Seals a flat tank lid against vapour and splashes. The tank is vented, so there is no pressure.

- Rim below: flat steel ring, 132 mm mouth, 170 mm outside.
- Lid above: flat 2 mm steel disc, 168 mm across, same axis.
- Six M4 studs at 75 mm radius, equally spaced. Each carries a spacer 7 mm across and 2 mm high, which sets the gap between rim and lid.
- The lid is lifted for service and must seal again on the same gasket.
- Water and glycol vapour, -10 to +80 °C.
- 1,500 a year.

Thin welded sheets are never quite flat, and six nuts give little force. A soft sponge suits that better than solid rubber. Closed-cell EPDM stands hot water and glycol and doesn't wick.

The sheet is 3 mm thick and the spacers stop the lid at 2 mm, so it is squeezed by a third however hard the nuts are turned. That takes up unevenness and leaves the foam able to recover when the lid comes off.

The ring runs from 132 to 168 mm diameter, matching mouth and lid. Its six holes are 7.5 mm, which clears the spacers by 0.25 mm all round. On either side of each hole 5.25 mm of foam remains. That is wide enough to seal past the stud and to come off a steel-rule die without tearing.

CAD program (CadQuery, mm):

```python
"""Gasket."""

import cadquery as cq

MOUTH_R = 66
LID_R = 84
BOLT_R = 75
GASKET_T = 3
STOP_D = 7

result = (
    cq.Workplane("XY")
    .circle(LID_R)
    .circle(MOUTH_R)
    .extrude(GASKET_T)
    .faces(">Z")
    .workplane(origin=(0, 0, GASKET_T))
    .polarArray(BOLT_R, 30, 360, 6)
    .hole(STOP_D + 0.5)
)
```
